A thin steel blade drives a vibration table up and down. At each end it must be gripped from both sides and fixed to a flat face, by two equal parts that face each other.

The blade is 160 mm wide and 1.5 mm thick. The two flat faces lie 152 mm apart, and at least 28 mm of blade between the grips must stay free to bend. Each face has four M10 threads, 30.75 mm to each side of the blade's middle and 30 mm to each side of its centre line. The blade has four M10 clearance holes at a pitch of 40 mm, 42 mm from the face. The drive pushes and pulls with 16 kN at most, and the blade must not slip. Eighty parts a year.

Standard equal angle already has the right shape: one leg lies on the face, the other along the blade. Aluminium angle of 60 x 60 x 10 mm, sawn to the blade's 160 mm, needs only holes drilled in a jig. Two 60 mm legs leave 32 mm of blade free.

Two 11 mm holes in the foot stand 30 mm from the back, and four in the upright leg stand 42 mm up. That height keeps the blade's bolts well above the heads of the foot screws.

Grip comes from friction on both sides of the blade: 4 bolts x 30 kN x 0.15 x 2 = 36 kN against 16 kN. Each angle takes half the pull, about 8 kN, on a lever of 20 mm from the upright leg to the foot screws. That is 8,000 x 20 / (160 x 10² / 6) = 60 MPa at the crest.

The part in build123d (millimetres):

```python
"""Blade angle."""

from build123d import *

CLEAR = {3: 3.4, 4: 4.5, 5: 5.5, 6: 6.6, 8: 9, 10: 11, 12: 13.5, 16: 17.5}
DRILL_POINT = 0.3  # of the diameter, 118 degrees
ANGLE_W, ANGLE_T, ANGLE_BOLT, ANGLE_BOLT_PITCH, ANGLE_SCREW, ANGLE_SCREW_PITCH = 60, 10, 42, 40, 30, 60
BLADE_W = 160
DOWN = (Align.CENTER, Align.CENTER, Align.MAX)
SIDES = (-1, 1)
X = Vector(1, 0, 0)


def aim(point, way):
    """A place at point whose z points along way."""
    return Location(Plane(origin=point, z_dir=way))


def row(pitch, count):
    return [(k - (count - 1) / 2) * pitch for k in range(count)]


def drilled(d, depth, places, point=True):
    """Holes that run down -z of each place, with the drill's point or a flat floor."""
    with Locations(*places):
        Cylinder(d / 2, depth, align=DOWN, mode=Mode.SUBTRACT)
        if point:
            with Locations((0, 0, -depth)):
                Cone(0, d / 2, DRILL_POINT * d, align=DOWN, mode=Mode.SUBTRACT)


def outline(points, radius=0):
    """A polygon in the open sketch, with its corners rounded."""
    with BuildLine() as line:
        if radius:
            FilletPolyline(*points, radius=radius, close=True)
        else:
            Polyline(*points, close=True)
    make_face(line.edges())


BLADE_HOLES = row(ANGLE_BOLT_PITCH, 4)

with BuildPart() as angle:
    with BuildSketch(Plane.XZ):
        outline([(0, 0), (ANGLE_W, 0), (ANGLE_W, ANGLE_T), (ANGLE_T, ANGLE_T), (ANGLE_T, ANGLE_W), (0, ANGLE_W)])
    extrude(amount=BLADE_W / 2, both=True)
    drilled(CLEAR[10], ANGLE_T, [(ANGLE_SCREW, s * ANGLE_SCREW_PITCH / 2, ANGLE_T) for s in SIDES], point=False)
    drilled(CLEAR[10], ANGLE_T, [aim((ANGLE_T, y, ANGLE_BOLT), X) for y in BLADE_HOLES], point=False)

result = angle.part
```
